In a prosthetic leg's lock, one sliding piece catches the notched liner pin and lets it go at a finger's push. Datum: the pin's axis; x points out to the finger.

- It slides along x in a 12 mm bore, open at x 26 and closed at x -23.5.
- The pin is 6.35 mm across and guided by a 6.8 mm hole, so it can wander 0.2 mm.
- A spring, 6.4 mm inside, fills x -23.5 to -15.5 at rest and pushes outward with 10 N.
- A 3 mm screw tip at x -12 reaches from above to 3.9 mm over the bore's axis. It must limit the stroke to 2 mm and keep the piece in.
- The pin must click in by itself, and hold a 100 N pull as the leg swings.
- Sweat and water. 400 a year.

The catching edge rubs on a steel pin in sweat, so I choose 420 stainless, turned, milled and then hardened. The body is 11.85 mm across for the 12 mm bore.

In the middle it is milled down to a plate 2.6 mm thick, which can enter the pin's notch. Its 8 mm hole sits 1.75 mm off the axis at rest, so the far edge overlaps the pin by 3.18 - 2.25 = 0.9 mm. Pressed by 2 mm, the hole is 0.25 mm off centre and clears the pin all round. A 60° countersink, 10.4 mm wide, faces up: the arriving pin meets a slope and pushes the plunger aside.

A 5 mm long slot round the 3 mm screw tip gives the 2 mm stroke and stops the piece from turning. A 5.2 mm spigot centres the spring. The finger meets a dished 14 mm button, 6 mm proud of the bore's mouth and still 4 mm proud when pressed.

The part in CadQuery (millimetres):

```python
"""Plunger. Lies along x, as in the housing. The far edge of its hole drops into a notch of the liner pin."""

import cadquery as cq

PLUNGER_D, PLUNGER_TAIL, PLUNGER_EDGE = 11.85, -15.5, 0.5
BUTTON_D, BUTTON_T, BUTTON_FACE, BUTTON_DISH_D, BUTTON_DISH = 14, 3, 32, 11, 0.8
SPIGOT_D, SPIGOT_L, SPIGOT_R = 5.2, 4, 0.5  # centres the spring
CATCH_T, CATCH_FROM, CATCH_TO, CATCH_HOLE, CATCH_AT, CATCH_CONE = 2.6, -7, 10, 8, 1.75, 10.4
CATCH_R = 0.76  # the corner of the bull-nose mill
TRAVEL = 2  # of the plunger
STOP_D = 3
STOP_AT = -12
STOP_SLOT_W = 3.2
STOP_DEPTH = 2.6
BUTTON_R = BUTTON_DISH_D ** 2 / 8 / BUTTON_DISH + BUTTON_DISH / 2

r, tip, edge, neck, button = PLUNGER_D / 2, PLUNGER_TAIL - SPIGOT_L, PLUNGER_EDGE, BUTTON_FACE - BUTTON_T, BUTTON_D / 2

body = (
    cq.Workplane("XY")
    .moveTo(tip, 0)
    .lineTo(tip, SPIGOT_D / 2 - edge)
    .lineTo(tip + edge, SPIGOT_D / 2)
    .lineTo(PLUNGER_TAIL - SPIGOT_R, SPIGOT_D / 2)
    .tangentArcPoint((SPIGOT_R, SPIGOT_R))
    .lineTo(PLUNGER_TAIL, r - edge)
    .lineTo(PLUNGER_TAIL + edge, r)
    .lineTo(neck - SPIGOT_R, r)
    .tangentArcPoint((SPIGOT_R, SPIGOT_R))
    .lineTo(neck, button)
    .lineTo(BUTTON_FACE - edge, button)
    .lineTo(BUTTON_FACE, button - edge)
    .lineTo(BUTTON_FACE, 0)
    .close()
    .revolve(360, (0, 0, 0), (1, 0, 0))
)
dish = cq.Workplane("XY", origin=(BUTTON_FACE - BUTTON_DISH + BUTTON_R, 0, 0)).sphere(BUTTON_R)
flats = (
    cq.Workplane("XZ", origin=((CATCH_FROM + CATCH_TO) / 2, 0, 0))
    .rarray(1, CATCH_T + PLUNGER_D, 1, 2)
    .rect(CATCH_TO - CATCH_FROM, PLUNGER_D)
    .extrude(PLUNGER_D, both=True)
    .edges("|Y")
    .fillet(CATCH_R)
)
stop_slot = (
    cq.Workplane("XY", origin=(STOP_AT + TRAVEL / 2, 0, r))
    .slot2D(STOP_D + TRAVEL, STOP_SLOT_W)
    .extrude(-STOP_DEPTH)
)

result = (
    body.cut(dish)
    .cut(flats)
    .copyWorkplane(cq.Workplane("XY", origin=(0, 0, CATCH_T / 2)))
    .pushPoints([(CATCH_AT, 0)])
    .cskHole(CATCH_HOLE, CATCH_CONE, 60, depth=CATCH_T)
    .cut(stop_slot)
)
```
